- Keeps the standing outer rings of two wheel bearings apart in a small camera car's hub.
- Bearings: 15 x 28 x 7 mm, in a housing bore of 27.98 mm. Measured outward from the steering axis, they lie at 26 to 33 mm and 39 to 46 mm.
- Inside it, a ring of 19 mm outside diameter turns with the axle and keeps the inner rings apart. Both spacers must have the same length.
- Passes on the wheel's side force, about 120 N in a bend.
- Goes in by hand after the first bearing.
- Greased bearings, some damp.
- Needed: 240 a year.

The gap between the bearings sets the length at 6 mm. Any difference from the inner ring's spacer would load the balls sideways, so both faces are turned square and the partner is matched to this length.

The outside is 27.94 mm, 0.04 mm under the housing bore, so the ring drops in without a press. The bore is 24 mm. That leaves 2.5 mm all round to the turning ring and a wall of almost 2 mm against the outer rings.

Behind the 0.3 mm outer chamfers, each end face has about 135 mm². At 120 N that is under 1 MPa, so 6061-T6 is ample. Turning from tube wastes little metal and needs no tool of its own.

CAD program (build123d, mm):

```python
"""Hub spacer. z = 0 is its inboard face, 33 mm from the steering axis; z runs outward along the axle."""

from build123d import *

HUB_SPACER = 6


def outline(corners, radius=0, plane=Plane.XY):
    with BuildSketch(plane) as sketch:
        Polygon(*corners, align=None)
        if radius:
            fillet(sketch.vertices(), radius)
    return sketch.sketch


def chamfered(profile):
    """The corners of a profile of (r, z) or (r, z, chamfer)."""
    corners = []
    for k, (r, z, *edge) in enumerate(profile):
        here = Vector(r, z)
        for other in (profile[k - 1], profile[(k + 1) % len(profile)]) if edge else ():
            p = here + (Vector(*other[:2]) - here).normalized() * edge[0]
            corners.append((round(p.X, 4), round(p.Y, 4)))
        if not edge:
            corners.append((r, z))
    return corners


def turn(profile, mode=Mode.ADD):
    revolve(outline(chamfered(profile), plane=Plane.XZ), Axis.Z, mode=mode)


HUB_SPACER_RING = [(12, 0), (13.97, 0, 0.3), (13.97, HUB_SPACER, 0.3), (12, HUB_SPACER)]

with BuildPart() as part:
    turn(HUB_SPACER_RING)

result = part.part
```
